- Upper surface of a drone's left main wing panel. An aluminium spar takes the bending; this piece gives shape and takes air load, 0.9 kPa on average.
- Datum: leading edge at the root; x outboard, y aft, mm.
- Outline: y 0 to 274 at the root, 63 to 274 at x = 1,301, where an extension follows. Crown: 11.5% of chord above the chord plane, where a lower skin meets it.
- Bonded ribs at x = 0, 164, 197, 444, 691, 857, 1,059, 1,264 and 1,297.
- Boom socket: 29.4 wide, round-cornered, centred on x = 182, breaking the surface from y = 160 aft.
- Aileron: x 694 to 1,264, hinge at y = 232, nose radius 7.2.
- Wing bolt on the spar below: x = 29, y = 120, head 7.6.
- Airspeed tube, 6 thick, through the leading edge at x = 851.
- −20 to +45 °C, rough handling; 300 a year.

Since the spar takes the bending, the skin can be a tough sheet instead of a laminate. It is 1 mm polycarbonate, formed in a female mould so the outer face is true, then trimmed. PC survives knocks in the cold and doesn't soften in hot sun. It does grow more than the aluminium spar, by about 45 millionths per K: from 20 to 45 °C that is 1.5 mm over the panel's 1,300 mm, which the bonded ribs hold back. The half section has no undercut and lifts straight out. The widest bays between ribs are about 245 mm, and wrinkling there needs a load test, at 45 °C as well.

The edge stops 0.09 mm short of the chord plane, which leaves a glue line to the lower skin. The outer end stops 0.8 mm short of the extension.

The boom slot is 29.8 mm wide and narrows at its front, where the socket's rounded top emerges. The aileron opening starts 4 mm ahead of the hinge, so the skin laps over the aileron's nose. A 9 mm hole lets the bolt's head and key through to the spar. A notch 9 mm wide and 8 mm deep clears the airspeed tube.

CAD program (CadQuery, mm):

```python
"""Left wing upper skin. The leading edge at the root, the brief's datum, is at x = 156, y = 742, z = 0 here."""

import cadquery as cq

SKIN_BOND = 0.18
SEAM = 0.8
BUTT = SKIN_BOND / 2  # each of two skins that meet edge to edge ends short of their parting plane
ROOT_X = 156
JOINT_X = 1457
WING = [(ROOT_X, 742, 1016), (JOINT_X, 805, 1016)]
UPPER = 0.115
SKIN = 1
SPAR_Y = 862
WING_BOLT_X = 185
AILERON_X = (850, 1420)
AILERON_HINGE = (974, 3.3)
PROBE_X = 1007
BOOM_X = 338
BOOM_W = 25
SOCKET_Y = (902, 1066)
SOCKET_WALL = 2
SOCKET_PLAY = 0.2
SOCKET_HALF = BOOM_W / 2 + SOCKET_PLAY + SOCKET_WALL
FAR = 2500


def aerofoil(lead, trail, height, inset=0):
    """One surface of a NACA four-digit section, as points from the leading edge aft."""
    def outer(u):
        s = u * u
        return cq.Vector(lead + s * (trail - lead), 10 * height * (0.2969 * u - 0.126 * s - 0.3516 * s ** 2 + 0.2843 * s ** 3 - 0.1036 * s ** 4))

    def inner(u):
        along = (outer(u + 1e-5) - outer(u - 1e-5)).normalized()
        return outer(u) + cq.Vector(along.y, -along.x) * inset

    ends = []
    for out in (0, 1):
        within = 0.55
        for _ in range(30):
            u = (within + out) / 2
            within, out = (u, out) if inner(u).y > 0 else (within, u)
        ends.append(out)
    points = [inner(ends[0] + (ends[1] - ends[0]) * k / 12) for k in range(13)]
    return [(p.x, p.y * (0 < k < 12)) for k, p in enumerate(points)]


def half_section(x, inset):
    points = aerofoil(*wing_sizes(x), inset)
    return (
        cq.Workplane("YZ", origin=(x, 0, 0))
        .spline(points, parameters=list(range(len(points))))
        .close()
        .val()
    )


def between(a, b, at):
    return [u + (v - u) * (at - a[0]) / (b[0] - a[0]) for u, v in zip(a[1:], b[1:])]


def wing_sizes(x):
    lead, trail = between(*WING, x)
    return lead, trail, UPPER * (trail - lead)


def wing(inset=0):
    sections = [half_section(x, inset) for x in (ROOT_X - 20, JOINT_X + 20)]
    return cq.Workplane(obj=cq.Solid.makeLoft(sections, True))


def window(u, v, radius):
    return (
        cq.Workplane("XY", origin=((u[0] + u[1]) / 2, (v[0] + v[1]) / 2, 0))
        .rect(u[1] - u[0], v[1] - v[0])
        .extrude(300, both=True)
        .edges("|Z")
        .fillet(radius)
    )


def pad(at, wide, high, radius):
    return window((at[0] - wide / 2, at[0] + wide / 2), (at[1] - high / 2, at[1] + high / 2), radius)


def symmetric(points):
    return [*points, *((-x, y) for x, y in reversed(points))]


half, y = SOCKET_HALF + 0.2, SOCKET_Y[0]
flank_line = [(half - 3.5, y - 3), (half - 1.2, y + 8), (half, y + 25)]
socket = (
    cq.Workplane("XY", origin=(BOOM_X, 0, 0))
    .polyline(symmetric([*flank_line, (half, SOCKET_Y[1])]))
    .close()
    .extrude(300, both=True)
    .edges("|Z")
    .fillet(2.2)
)
aileron = window(AILERON_X, (AILERON_HINGE[0] - 4, AILERON_HINGE[0] + 70), 2.2)
bolt = cq.Workplane("XY", origin=(WING_BOLT_X, SPAR_Y, 0)).circle(9 / 2).extrude(300, both=True)
probe = pad((PROBE_X, wing_sizes(PROBE_X)[0]), 9, 16, 2.2)

room = cq.Workplane("XY", origin=(ROOT_X, 0, BUTT)).box(JOINT_X - SEAM - ROOT_X, FAR, FAR, centered=False)

skin = (
    wing()
    .intersect(room)
    .cut(wing(SKIN))
    .cut(socket)
    .cut(aileron)
    .cut(bolt)
    .cut(probe)
)

result = skin
```
